- Purpose: keep a moving cable coil from chafing on the metal inside a robot's elbow.
- The coil is a wrapped bundle, Ø14.3, in three turns. Its middle line lies from z = −29 to +32. It opens and closes as the joint turns 225° either way.
- Datum: the face where a column stands on a housing, z = 0, upward.
- Column (above): bore Ø78 up to z = 11, then tapering to Ø69 at z = 72. Its spigot, Ø84, ends at z = −2.7.
- Housing (below): a seat of Ø84 down to z = −4.5, then a Ø81 hole through a deck that ends at z = −9, with open room beneath.
- Column and housing don't move against each other.
- Quantity: 150 a year. Dry, lightly greased.

The coil would rub on two edges: the step under the column's spigot and the rim of the deck. I cover both with one smooth tube from z = −17 to z = 48. It ends 8 mm below the deck and about 9 mm above the coil's top.

Its outside follows the column's bore with 0.3 mm of play a side: Ø77.4, then narrowing to Ø71.9. The wall is 1.5 mm, so the coil loses little room, and both rims are rounded.

It needs no screws. A lip, Ø83.4 and 1.5 mm thick, lies in the housing's seat, and the spigot shuts it in with 0.3 mm to spare. Lifting off the column frees it.

PA12 is tough and slides well against the wrapped bundle. Printing from powder makes taper and lip in one piece, and tumbling smooths the surface that the coil touches.

The model, in OpenSCAD:

```openscad
// Elbow liner.

$fn = 180;

ARM_Z = 341;
FORE_Z = 87;
FORE_H = 63;
FORE_TOP = FORE_Z + FORE_H;
HOUSING_H = 77;
HOUSING_TOP = FORE_TOP + HOUSING_H;
FLANGE_T = 11;

GEAR_HEIGHT = 29;
WEB = 17;
ELBOW_Z = ARM_Z + 4;
COLUMN_BORES = [78, 69];
COLUMN_SPIGOT = 84;
SPIGOT_H = 3;
LINER_T = 1.5;              // a nylon liner round each coil; its lip is shut in under a spigot
LINER_PLAY = 0.3;
LINER_SEAT = SPIGOT_H + LINER_T;
ELBOW_LINER = [-17, 48];
COLUMN_H = ELBOW_Z - GEAR_HEIGHT - HOUSING_TOP;

// A tube in a bore, given as points [diameter, z] from the face that takes that spigot; its rims are rounded.
module liner(spigot, bore) {
    outer = [for (p = bore) [p[0] / 2 - LINER_PLAY, p[1]]];
    inner = [for (i = [len(outer) - 1 : -1 : 0]) [outer[i][0] - LINER_T, outer[i][1]]];
    rim = 0.4 * LINER_T;

    rotate_extrude() {
        offset(r = rim, $fn = 48) offset(delta = -rim)
            polygon(concat(outer, inner));
        tube_section(spigot - 2 * LINER_PLAY, 2 * outer[0][0] - LINER_T, -LINER_SEAT, -SPIGOT_H);
    }
}

// Half section of a tube, given by its diameters and its ends.
module tube_section(outer, inner, low, high) {
    translate([inner / 2, low])
        square([(outer - inner) / 2, high - low]);
}

low = ELBOW_LINER[0];
high = ELBOW_LINER[1];
foot = COLUMN_BORES[0];
top = COLUMN_BORES[1];

liner(COLUMN_SPIGOT, [
    [foot, low],
    [foot, FLANGE_T],
    [foot + (top - foot) * (high - FLANGE_T) / (COLUMN_H - WEB - FLANGE_T), high]
]);
```
